This piece carries the rotary ball nut that lifts a robot's quill, above the belt that drives it.

Datum: quill axis and the chassis's rim; x points to the elbow.
- Nut: body 48 mm, flange 64 mm with six holes on 56 mm. The flange's seat lies 17 mm above the rim.
- The rim offers solid seats only at x 22 to 34 and 64 to 87, outside 27.5 mm to either side. The belt passes between them.
- The cover's inside is a 38 mm radius round the quill, and widens slowly toward the elbow. Two hollow posts of the cover, 17 mm across, stand at (49, ±39).
- The quill centres the nut on a second nut below before tightening.
- Thrust 540 N; 7 kN downward in a crash.
- The piece must return to its place after service.
- 400 a year.

The nut hangs in front of the seats, so the bracket is a cantilever. A crash pushes down 7 kN at 22 mm ahead of the seats' front edge. If the rear pair of screws, 48 mm behind that edge, held it alone, it would bear 7,000 × 22 / 48 = 3.2 kN, or 1.6 kN for each M5. The full 17 mm of height is left solid to stay stiff.

The plan follows the cover: a 35 mm nose round the quill, 76 mm wide behind it, and two hollows of 11 mm radius that clear the cover's posts.

The bore is 48.3 mm. Its 0.3 mm of play lets the quill centre the nut before the six M4 screws are tightened. After that the bracket must not shift, so two 4 mm dowels at x 81 bring it back to the same place after service.

It is milled from 6061. Bore, dowel holes and nut seat are cut in one set-up, so that they are true to each other.

The model, in build123d:

```python
"""Nut bracket."""

import math
from build123d import *

CLEAR = {3: 3.4, 4: 4.5, 5: 5.5, 6: 6.6, 10: 11}  # ISO 273 clearance holes
LEAD_IN = 0.5  # chamfer on the bore's upper edge
DOWEL_SLIP = 4.02


def polar(radius, degrees):
    return radius * math.cos(math.radians(degrees)), radius * math.sin(math.radians(degrees))


def bolt_circle(d, count, start=0):
    return [polar(d / 2, start + k * 360 / count) for k in range(count)]


def both_sides(*spots):
    return [(x, side * y) for x, y in spots for side in (1, -1)]


NUT_BODY_D = 48
NUT_BOLTS = bolt_circle(56, 6, 30)
NUT_FLOAT = 0.3  # in its bracket, so that the quill can centre it on the second nut below before it is tightened
NUT_BRACKET_H, NUT_BRACKET_R, NUT_BRACKET_CORNER = 17, 35, 3
NUT_BRACKET_L, NUT_BRACKET_HALF_W, NUT_BRACKET_WAIST = 89, 38, (49, 11)
NUT_BRACKET_BOLTS = both_sides((28, 32.5), (70, 32.5))
NUT_BRACKET_DOWELS = both_sides((81, 32.5))
CUT = Mode.SUBTRACT
STANDING = (Align.CENTER, Align.CENTER, Align.MIN)
CENTRE = [(0, 0)]


def disc(d, z0, z1, mode=Mode.ADD, at=CENTRE):
    """A round step or bore between two heights, at each of the spots."""
    with Locations(*[(x, y, min(z0, z1)) for x, y in at]):
        Cylinder(d / 2, abs(z1 - z0), align=STANDING, mode=mode)


def rims(builder, *where):
    """The round edges at each (diameter, height)."""
    return [e for e in builder.edges().filter_by(GeomType.CIRCLE)
            if any(abs(2 * e.radius - d) < 1e-3 and abs(e.arc_center.Z - z) < 1e-3 for d, z in where)]


def nut_bracket_plan():
    """Round about the quill, with a waist that clears the cover's hollow posts."""
    waist_x, waist_r = NUT_BRACKET_WAIST
    with BuildSketch() as plan:
        with BuildLine():
            nose = CenterArc((0, 0), NUT_BRACKET_R, 100, 160)
            flank = [tuple(nose @ 0)[:2], (NUT_BRACKET_BOLTS[0][0] / 2, NUT_BRACKET_HALF_W), (NUT_BRACKET_L, NUT_BRACKET_HALF_W)]
            Polyline(*flank, *[(x, -y) for x, y in flank[::-1]])
        make_face()
        with Locations(*both_sides((waist_x, NUT_BRACKET_HALF_W + 1))):
            Circle(waist_r, mode=CUT)
        fillet([v for v in plan.vertices() if v.X > NUT_BRACKET_R], NUT_BRACKET_CORNER)
    return plan.sketch


with BuildPart() as bracket:
    extrude(nut_bracket_plan(), NUT_BRACKET_H, dir=(0, 0, 1))
    disc(NUT_BODY_D + NUT_FLOAT, 0, NUT_BRACKET_H, CUT)
    chamfer(rims(bracket, (NUT_BODY_D + NUT_FLOAT, NUT_BRACKET_H)), LEAD_IN)
    disc(4, 0, NUT_BRACKET_H, CUT, NUT_BOLTS)
    disc(CLEAR[5], 0, NUT_BRACKET_H, CUT, NUT_BRACKET_BOLTS)
    disc(DOWEL_SLIP, 0, NUT_BRACKET_H, CUT, NUT_BRACKET_DOWELS)

result = bracket.part
```
